This cover gives a toy robot's left leg a rounded shin: it hides the front and the inner side of a sloping beam, and a child fits it by hand. The beam is 7.8 mm square with 4.8 mm holes every 8 mm, and along it, from the knee hole, the holes at 32, 40 and 48 mm are free for the cover, a hip cover stands in the way up to 21 mm (23.5 mm close to the beam), and the next shin cover begins at 54.6 mm, while a moving belt passes 12 mm outboard of the beam's middle. It carries nothing but the push of fingers, indoors, and must neither turn nor rattle; 20,000 a year.

Three holes are free, and one pin alone would let the cover turn. So the hole at 40 mm takes a snap pin through a 7.5 mm boss, and a 4.6 mm post moulded on the cover drops into the hole at 48 mm. The child pushes in one pin and the cover sits square.

The shell runs from 22.5 to 54.4 mm, which leaves 0.2 mm to the next cover. It is hollow at the knee end, so it passes over the hip cover's lower edge. Its top lies 11.9 mm above the beam's middle, the height at which a pin hole one beam deep ends flush. From there it curves down on the inner side to 6 mm below the middle at the knee end and 7 mm at the other, past the beam's lower face at 3.9 mm. Outboard it stops at 5.5 mm or less, well clear of the belt.

It is ABS, injection moulded with a 1.6 mm wall. The shell is open underneath, so it leaves a plain two-part mould, and the post is bored out to avoid a sink mark above it.

CAD program (build123d, mm):

```python
"""Left upper shin."""

import math
from functools import cache
from build123d import *

PITCH = 8
BEAM = 7.8
HALF = BEAM / 2
HOLE = 4.8
RECESS_D, RECESS = 5.6, 0.5  # seat of a pin's collar or lip
RAMP = 35  # of a lip, and of the ledge behind which it catches: 15 to 20 N pull a pin or a peg
HOLE_DRAFT = 0.01  # of radius for each mm from a hole's middle
PIN_D = 4.7
WALL = 1.6
DRAFT = 0.7
SLOPE = math.tan(math.radians(DRAFT))
SHUT_OFF = 3  # lean of a notch's sides, along which the halves of its mould shut
LEAN = math.tan(math.radians(SHUT_OFF))
SHIN_UPPER = [(22.5, 3.5, 11.9, -13.5, -6, 0.85), (54.4, 5.5, 11.9, -13.5, -7, 0.85)]
SHIN_PINS = (40, 72)
Y = Vector(0, 1, 0)
Z = Vector(0, 0, 1)


def turned(*points):
    """A solid of revolution about z, from (radius, z) points."""
    with BuildPart() as solid:
        with BuildSketch(Plane.XZ):
            Polygon(*points, align=None)
        revolve(axis=Axis.Z)
    return solid.part


def post(d, root, tip):
    """A round post, or the core of a hole, d across at its tip and drafted toward its root."""
    return turned((0, root), (d / 2 + SLOPE * abs(tip - root), root), (d / 2, tip), (0, tip))


def prism(outline, start, end, taper=DRAFT):
    """An outline that stands at z = start and narrows toward z = end."""
    with BuildPart() as solid:
        with BuildSketch(Plane.XY.offset(start)):
            add(outline)
        extrude(amount=end - start, dir=Z)
        walls = [face for face in solid.faces() if abs(face.normal_at().Z) < 0.5]
        draft(walls, Plane((0, 0, start), z_dir=(0, 0, end - start)), taper)
    return solid.part


def leaning(x0, x1, y0, y1, floor, mouth):
    """A notch through a wall that runs along x: from x0 to x1 at its floor, and wider toward its mouth."""
    spread = LEAN * abs(mouth - floor)
    with BuildPart() as notch:
        with BuildSketch(Plane.XZ.offset(-y0)):
            Polygon((x0, floor), (x1, floor), (x1 + spread, mouth), (x0 - spread, mouth), align=None)
        extrude(amount=y1 - y0, dir=Y)
    return notch.part


def cut_at(points, tool, rotation=(0, 0, 0)):
    with Locations(*points):
        add(tool, rotation=rotation, mode=Mode.SUBTRACT)


def add_at(points, feature, rotation=(0, 0, 0)):
    with Locations(*points):
        add(feature, rotation=rotation)


@cache
def pin_hole(far=0.1):
    """A hole through a beam, drafted from its middle, with a ramped recess at each end; far carries the upper recess on, through a shell."""
    r, seat, ledge = HOLE / 2, RECESS_D / 2, HALF - RECESS
    throat = ledge - (seat - r) / math.tan(math.radians(RAMP))
    mouth = r + HOLE_DRAFT * throat
    bore = [(seat, -ledge), (mouth, -throat), (r, 0), (mouth, throat), (seat, ledge)]
    return turned((0, -4), (seat + 0.03, -4), *bore, (seat + 0.03 + SLOPE * far, HALF + far), (0, HALF + far))


def arc_of(section, inset, lift=0):
    """A shell's curve from crown to foot, inset from its outside."""
    x, crown_y, crown_z, foot_y, foot_z, fullness = section
    way = math.copysign(1, foot_y - crown_y)
    corner = foot_y - way * (0.03 * (crown_z - foot_z) + inset)
    return Edge.make_bezier((x, crown_y, crown_z - inset), (x, corner, crown_z - inset), (x, foot_y - way * inset, foot_z + lift), weights=[1, fullness, 1])


def closed(curve, *points):
    corners = [curve @ 1, *points, curve @ 0]
    return Face(Wire([curve, *(Edge.make_line(a, b) for a, b in zip(corners, corners[1:]))]))


def skin(sections):
    """The wall of a curved shell, lofted along x."""
    faces = []
    for section in sections:
        outer, inner = arc_of(section, 0), arc_of(section, WALL)
        faces.append(Face(Wire([outer, Edge.make_line(outer @ 1, inner @ 1), inner, Edge.make_line(inner @ 0, outer @ 0)])))
    return Solid.make_loft([f.outer_wire() for f in faces], ruled=True)


def beneath(sections, inset=WALL / 2):
    """What lies under a shell, from so deep in its wall."""
    wires = []
    for section in sections:
        curve = arc_of(section, inset)
        crown, foot = curve @ 0, curve @ 1
        wires.append(closed(curve, foot - 30 * Z, Vector(crown.X, crown.Y, foot.Z - 30)).outer_wire())
    return Solid.make_loft(wires, ruled=True)


def notch_tool(sections, x0, x1, high):
    """Takes so much off a shell's foot, from x0 to x1."""
    first, last = sections
    foot_y, foot_z = (a + (b - a) * ((x0 + x1) / 2 - first[0]) / (last[0] - first[0]) for a, b in zip(first[3:5], last[3:5]))
    y0, y1 = sorted((foot_y - math.copysign(3.6, foot_y), 4 * foot_y))
    return leaning(x0, x1, y0, y1, foot_z + high, foot_z - 30)


def shell(sections, pins, posts=(), notch=None, cuts=(), walls=None, hollow=None, rims=False):
    """A curved shell over a beam at z = 0: bosses for snap pins, with rims where they break through, posts that locate it,
    a notch in its foot, cuts in its crown, and walls of that outline, less their hollow, down to the beam."""
    seat, high = PITCH - HALF, max(s[2] for s in sections) + 1
    with BuildPart() as bosses:
        if walls:
            add(prism(walls, high, seat))
        if hollow:
            add(hollow, mode=Mode.SUBTRACT)
        add_at(pins, post(BEAM - 0.3, high, seat))
        for at in posts:
            add_at([at], post(PIN_D - 0.1, high, 1))
            cut_at([at], post(2.2, 0.9, high))
        add(beneath(sections), mode=Mode.INTERSECT)
    with BuildPart() as part:
        if rims:
            add_at(pins, post(BEAM - 0.4, seat, PITCH + HALF))
            add(beneath(sections), mode=Mode.SUBTRACT)
        add(skin(sections))
        for tool in [*cuts, *([notch_tool(sections, *notch)] if notch else [])]:
            add(tool, mode=Mode.SUBTRACT)
        add(bosses.part)
        cut_at([(x, y, PITCH) for x, y in pins], pin_hole(high))
    return part.part


def mirrored(part):
    with BuildPart() as other:
        add(part)
        mirror(about=Plane.XZ, mode=Mode.REPLACE)
    return other.part


@cache
def make_upper_shin(side=1):
    part = shell(SHIN_UPPER, [(SHIN_PINS[0], 0)], [(SHIN_PINS[0] + PITCH, 0)])
    return part if side > 0 else mirrored(part)


result = make_upper_shin(1)
```
